- Needed: 20,000 a year, as the rear half of a pet robot's body, barrel radius 42 about z = 3 at mid-width.
- Datum: middle of the axle; x along it, rear +y, z up.
- Front shell meets it at y = 0, with a 1.5 mm lip. Hinge lugs reach over to x = ±10.4 and hold a loose 20 mm pin.
- End plates: outer faces x = ±55, screws 2.2 at radius 38.8, 40° above and 30° below rearward.
- Treat cover: 78 wide, from 2° below rearward to 80° above, about z = 3; its hook is 5 wide and comes down to z = -14 at y = 31.
- Service board: rear face y = 24.5; charging socket at (x, z) = (-10, -16.3), switch at (12.5, -17.7) with 2 mm travel. Both are used from behind, under a hatch.
- Lock slider: 4.5 mm stem, from (8, -12) 4 mm toward +x; a 4.5 × 1 O-ring on the stem bears on the inner face of the pocket's floor.
- Tail: root at y = 32.5, two 2.9 screws at (±3.5, -30.1), floor force 1.4 N.
- Cell: 43 × 30.5 × 7.3, centred at y = 0, underside near z = -28.6.
- Treat box's cradle: a trough of outside radius 27.6 at mid-width about (y, z) = (5, 8.5), open 40° above rearward; the pocket's walls must clear it.
- Falls of 0.45 m.

Lock, switch and charging socket share one recessed pocket, so a single hatch can cover them. The pocket is 36 by 16 mm, with a floor 1.5 mm thick at y = 31. The floor has slots for lock and switch and an 8.6 by 3.6 mm opening for the charging socket.

The shell is PC for the falls, injection moulded with a 2.2 mm wall. The cavity forms the cover's opening and the pocket along y.

The service board stands on three bosses. The third is beside the charging socket, where its screw takes the push of the plug. Two 0.25 mm bumps behind the lock's slot, halfway along its travel, give the slider two positions.

Rails carry the cell. They reach 15 mm past the joint, so the whole cell is fitted with this shell. The notch for the hinge lugs is 21.3 mm wide, and its sides keep the 20 mm pin from sliding out. A raised, hollow root with a 2 mm wall takes the tail's screws and locating peg.

The part in FreeCAD (millimetres):

```python
"""Rear shell."""

import math
import FreeCAD as App
import Part
from FreeCAD import Vector

LENGTH = 127
WHEEL_D = 103
AXLE_Z = WHEEL_D / 2
LIFT, WALL = 3, 2.2
BARREL = [(0, 42, LIFT), (5, 41.9, LIFT), (10, 41.5, LIFT), (15, 40.9, LIFT), (20, 40.1, LIFT), (25, 39.1, LIFT),
          (30, 38.1, LIFT), (35, 37.5, LIFT), (40, 38.7, 2.6), (45, 42.6, 1.4), (50, 47.7, 0)]
RIM_R, RIM_X = 48.5, 53
COLLAR_R, COLLAR_BORE, COLLAR_X, FLANGE_R, FLANGE_CONE = 44, 42, 57, 36, 0.8  # the labyrinth inside the wheel
LIP, LIP_X = 1.5, 47
SHELL_SCREW_R, SHELL_SCREW_ANGLES = 38.8, (40, -30)
BOX_Y, BOX_Z, BOX_TILT = 5, 8.5, 40  # the cradle opens upward and to the rear
BOX_R = 25
TROUGH_GAP = 1
CRADLE_WALL = 1.6
COVER_X, COVER_ANGLES, SEAM = 39, (-2, 80), 0.25
LUG_X = 10.4
POCKET_W = 36
POCKET_TOP = -4.5
POCKET_BOTTOM = -20.5
POCKET_Y = 31
POCKET_WALL = 1.5
RAMP = BOX_R + TROUGH_GAP + CRADLE_WALL + POCKET_WALL + 0.3
HOOK_X = 2.5
LOCK_X = 8
LOCK_Z = -12
LOCK_TRAVEL = 4
STEM_D = 4.5
DETENT_H = 0.25
USB_X = -10
USB_Z = -16.3
SWITCH_X = 12.5
SWITCH_Z = -17.7
SWITCH_TRAVEL = 2
SERVICE_Y = 24.5
SERVICE_SCREWS = [(-21.5, -17), (21.5, -17)]
USB_SCREW = (-2, -17.8)  # it takes the push of the charging plug; its pilot runs through the pocket's floor
TAIL_Y = 32.5
TAIL_TIP = LENGTH - AXLE_Z
TAIL = [(TAIL_Y, 24, -24, -35), (40, 23, -26, -37), (48, 21.5, -30.5, -41), (56, 20, -36.5, -46),
        (63, 18.5, -42.8, -50.5), (69, 16.5, -46.4, -50.5), (TAIL_TIP, 8, -48.7, -50.5)]
TAIL_SCREWS = [(-3.5, -30.1), (3.5, -30.1)]
TAIL_PEG_Z = -27.3
CELL_W = 43
CELL_L = 30.5
RAIL_Z = -29.5
PAD_X = 17
PLATE_X = RIM_X
PLATE_T = 2
SCREW_PILOT, SCREW_CLEAR, BOSS_D = 1.7, 2.5, 5  # for 2.2 thread-forming screws
BIG_CLEAR = 3.2
FAR, DRAFT = 200, 0.012
COS, SIN = math.cos(math.radians(BOX_TILT)), math.sin(math.radians(BOX_TILT))


def polar(r, angle):
    return r * math.cos(math.radians(angle)), r * math.sin(math.radians(angle))


def from_cradle(across_it, out):
    """(y, z) of a place that is given across and out of the cradle's opening."""
    return BOX_Y + across_it * SIN + out * COS, BOX_Z - across_it * COS + out * SIN


def polygon_face(points):
    return Part.Face(Part.makePolygon(points + points[:1]))


def slab(x=(-FAR, FAR), y=(-FAR, FAR), z=(-FAR, FAR)):
    (x0, x1), (y0, y1), (z0, z1) = sorted(x), sorted(y), sorted(z)
    return Part.makeBox(x1 - x0, y1 - y0, z1 - z0, Vector(x0, y0, z0))


def turned(profile):
    """A solid of revolution about the x axis from (radius, x) corners."""
    face = polygon_face([Vector(x, r, 0) for r, x in profile])
    solid = face.revolve(Vector(0, 0, 0), Vector(1, 0, 0), 360)
    return solid.rotated(Vector(0, 0, 0), Vector(1, 0, 0), -135)  # the seam lies in the front half


def side_profile(corners, x0, x1):
    """A prism along x from (y, z) corners."""
    return polygon_face([Vector(x0, y, z) for y, z in corners]).extrude(Vector(x1 - x0, 0, 0))


def rounded_rectangle(w, h, r, z):
    """A wire about the z axis at the height z; r may be 0."""
    a, b = w / 2, h / 2
    if not r:
        return Part.makePolygon([Vector(-a, -b, z), Vector(a, -b, z), Vector(a, b, z), Vector(-a, b, z), Vector(-a, -b, z)])
    c, d = a - r, b - r
    up = Vector(0, 0, 1)
    return Part.Wire([
        Part.makeLine(Vector(-c, -b, z), Vector(c, -b, z)),
        Part.makeCircle(r, Vector(c, -d, z), up, 270, 360),
        Part.makeLine(Vector(a, -d, z), Vector(a, d, z)),
        Part.makeCircle(r, Vector(c, d, z), up, 0, 90),
        Part.makeLine(Vector(c, b, z), Vector(-c, b, z)),
        Part.makeCircle(r, Vector(-c, d, z), up, 90, 180),
        Part.makeLine(Vector(-a, d, z), Vector(-a, -d, z)),
        Part.makeCircle(r, Vector(-c, -d, z), up, 180, 270),
    ])


def pad(x, z, w, h, r, y0, y1, draft=1.0):
    """A rounded rectangle about (x, z) that runs from y0 to y1 and narrows on the way."""
    less = abs(y1 - y0) * math.tan(math.radians(draft))
    start = rounded_rectangle(w, h, r, -y0)
    end = rounded_rectangle(w - 2 * less, h - 2 * less, r - less if r else 0, -y1)
    solid = Part.makeLoft([start, end], True, True)
    solid.Placement = App.Placement(Vector(x, 0, z), App.Rotation(Vector(1, 0, 0), 90))
    return solid


def pin(x, z, d, y0, y1, draft=0.0):
    """A round post or hole about (x, z), d across at y0."""
    height, base, way = abs(y1 - y0), Vector(x, y0, z), Vector(0, y1 - y0, 0)
    if draft:
        return Part.makeCone(d / 2, d / 2 - height * math.tan(math.radians(draft)), height, base, way)
    return Part.makeCylinder(d / 2, height, base, way)


def rod(y, z, d, x0, x1):
    return Part.makeCylinder(d / 2, abs(x1 - x0), Vector(min(x0, x1), y, z), Vector(1, 0, 0))


def skin(inset=0.0):
    """Circles through the barrel's rows, inset square to the surface."""
    rows = [(-x, r, z) for x, r, z in BARREL[:0:-1]] + BARREL
    wires = []
    for k, (x, r, z) in enumerate(rows):
        a, b = rows[max(k - 1, 0)], rows[min(k + 1, len(rows) - 1)]
        slope = (b[1] - a[1]) / (b[0] - a[0])
        circle = Part.Circle(Vector(x, 0, z), Vector(1, 0, 0), r - inset * math.hypot(1, slope))
        circle.XAxis = Vector(0, -1, 0)  # the seam lies in the front half
        wires.append(Part.Wire([circle.toShape()]))
    return Part.makeLoft(wires, True, False, False, 8)


def both_ends(profile):
    return [turned([(r, s * x) for r, x in profile]) for s in (1, -1)]


def rims():
    end = BARREL[-1][0]
    return both_ends([(0, end), (RIM_R - 0.3, end), (RIM_R, end + 0.6), (RIM_R, RIM_X - 0.5), (RIM_R - 0.5, RIM_X),
                      (COLLAR_R + 0.1, RIM_X), (COLLAR_R, COLLAR_X), (0, COLLAR_X)])


def rim_bores():
    end, seat = BARREL[-1][0], PLATE_X + PLATE_T
    return both_ends([(0, end - 0.3), (43, end - 0.3), (44.8, end), (44.8, end + 0.8), (COLLAR_BORE, end + 1.1),
                      (COLLAR_BORE, seat - FLANGE_CONE), (FLANGE_R, seat), (FLANGE_R, COLLAR_X + 1), (0, COLLAR_X + 1)])


def shell_screws():
    """(y, z) of the screws that hold the rear shell to an end plate."""
    return [polar(SHELL_SCREW_R, a) for a in SHELL_SCREW_ANGLES]


def shell_screw_holes():
    return [rod(y, z, SCREW_CLEAR, s * (PLATE_X + 1), s * (COLLAR_X + 1)) for y, z in shell_screws() for s in (1, -1)]


def lip_zones(reach, more=0.0):
    """Where the front shell's lip runs: all along the bottom, and on both sides of the hinge."""
    y = (-0.5, reach)
    return [slab((-LIP_X - more, LIP_X + more), y, (-FAR, 0)), *(slab((s * (14 - more), s * (LIP_X + more)), y, (0, FAR)) for s in (1, -1))]


def cover_wedge():
    """The cover's share of the barrel, between two radial planes."""
    low, high = COVER_ANGLES
    corners = [(0, 0), polar(60, low), polar(75, (low + high) / 2), polar(60, high)]
    sector = side_profile([(y, LIFT + z) for y, z in corners], -FAR, FAR)
    # wider toward the rear by the draft
    near, far = COVER_X - DRAFT * 45, COVER_X + DRAFT * 45
    sides = polygon_face([Vector(-near, -10, -FAR / 2), Vector(near, -10, -FAR / 2),
                          Vector(far, 80, -FAR / 2), Vector(-far, 80, -FAR / 2)]).extrude(Vector(0, 0, FAR))
    return sector.common(sides)


def below_ramp(more=0.0):
    """All that lies lower than the pocket's ramp, which follows the cradle's wall."""
    return side_profile([from_cradle(a, b) for a, b in ((RAMP - more, -30), (RAMP - more, 50), (70, 50), (70, -30))], -30, 30)


def pocket():
    height, grow = POCKET_TOP - POCKET_BOTTOM, 2 * 0.25
    prism = pad(0, POCKET_BOTTOM + height / 2, POCKET_W + grow, height + grow, 4 + grow / 2, POCKET_Y + 14, POCKET_Y)
    return prism.common(below_ramp())


def on_ramp(clear, y):
    """(y, z) on a plane that stands clear of the ramp."""
    return y, BOX_Z - (RAMP + clear - (y - BOX_Y) * SIN) / COS


def hook_slot():
    corners = [on_ramp(0, POCKET_Y + 1), on_ramp(0, 40.1), (40.1, 3), (46, 3), (46, POCKET_TOP - 3), (POCKET_Y + 1, POCKET_TOP - 3)]
    return side_profile(corners, -HOOK_X - 0.3, HOOK_X + 0.3)


def arch(y, width, top, under, cut):
    """The tail's section: an ellipse whose widest line lies below the underside, for draft; it ends at the height cut."""
    centre = under - 1.5
    ellipse = Part.Ellipse(Vector(0, y, top), Vector(width / 2, y, centre), Vector(0, y, centre))
    t = math.acos((cut - centre) / (top - centre))
    x = width / 2 * math.sin(t)
    return Part.Wire([
        Part.ArcOfEllipse(ellipse, -t, 0).toShape(),
        Part.ArcOfEllipse(ellipse, 0, t).toShape(),
        Part.makeLine(Vector(x, y, cut), Vector(-x, y, cut)),
    ])


def plinth(inset=0.0):
    """The root of the tail on the rear shell."""
    _, width, top, under = TAIL[0]
    sections = [arch(y, width + 2 * more, top + more, under, under - more)
                for y, more in ((8, 0.45 - inset), (TAIL_Y - inset, -inset))]
    return Part.makeLoft(sections, True, True)


def cell_rails():
    rails = []
    front, side = -CELL_L / 2, CELL_W / 2 + 0.5
    for s in (1, -1):
        rails.append(pad(s * (PAD_X + 1), RAIL_Z - 0.85, 10.2, 2.1, 0, 30, front, 0.55))
        rails.append(pad(s * (side + 0.8), RAIL_Z + 2.1, 2, 8, 0, 30, front, 0.55))
        rails.append(pad(s * (PAD_X - 1.5), RAIL_Z + 2.5, 1.5, 6, 0, 32, CELL_L / 2 + 0.5, 0.6))
    return rails[0].multiFuse(rails[1:]).removeSplitter().common(skin(WALL - 0.7))


floor = POCKET_Y - POCKET_WALL
lock_slot = pad(LOCK_X + LOCK_TRAVEL / 2, LOCK_Z, 7 + LOCK_TRAVEL, STEM_D + 0.3, STEM_D / 2, POCKET_Y + 1, floor - 1, 0)
switch_slot = pad(SWITCH_X, SWITCH_Z, 4.6 + SWITCH_TRAVEL, 4, 0.5, POCKET_Y + 1, floor - 1, 0)
usb_slot = pad(USB_X, USB_Z, 8.6, 3.6, 0.4, POCKET_Y + 1, floor - 1, 0)  # micro-USB B
lug_notch = slab((-LUG_X - SEAM, LUG_X + SEAM), (-1, 8), (36, 50))  # its sides keep the hinge pin in
pilots = [pin(x, z, SCREW_PILOT, SERVICE_Y - 1, SERVICE_Y + 6) for x, z in SERVICE_SCREWS] + [pin(*USB_SCREW, SCREW_PILOT, SERVICE_Y - 1, POCKET_Y + 1)]
detents = [pin(LOCK_X + LOCK_TRAVEL / 2, LOCK_Z + s * (STEM_D / 2 + 0.75), 1.1, floor, floor - DETENT_H, 40) for s in (1, -1)]  # the slider's ring snaps over them
tail_holes = [pin(x, z, d, TAIL_Y - 3, TAIL_Y + 1) for x, z, d in [(*p, BIG_CLEAR) for p in TAIL_SCREWS] + [(0, TAIL_PEG_Z, 2.1)]]

pocket_walls = pad(0, (POCKET_TOP + POCKET_BOTTOM) / 2 + 2, POCKET_W + 3.7, POCKET_TOP - POCKET_BOTTOM + 7.7, 5.8, POCKET_Y + 14, floor)
pocket_walls = pocket_walls.common(below_ramp(POCKET_WALL))

room = skin(WALL).multiFuse([*rim_bores(), plinth(2)])
room = room.cut(pocket_walls)
room = room.cut([pin(x, z, BOSS_D, 38, SERVICE_Y, 1) for x, z in SERVICE_SCREWS])
room = room.cut([pin(*USB_SCREW, BOSS_D - 0.4, POCKET_Y, SERVICE_Y, 1), *detents])

zones = lip_zones(LIP + 0.2, 0.3)
groove = zones[0].multiFuse(zones[1:]).removeSplitter().common(skin(WALL / 2 - 0.05))

shell = skin().multiFuse([*rims(), plinth()])
shell = shell.cut(slab(y=(-FAR, 0)))
shell = shell.cut(groove)
shell = shell.cut(room)
shell = shell.fuse(cell_rails())
shell = shell.cut([cover_wedge(), lug_notch, pocket(), hook_slot()])
shell = shell.cut([lock_slot, switch_slot, usb_slot, *pilots, *tail_holes, *shell_screw_holes()])

result = shell.removeSplitter()
Part.show(result)
```
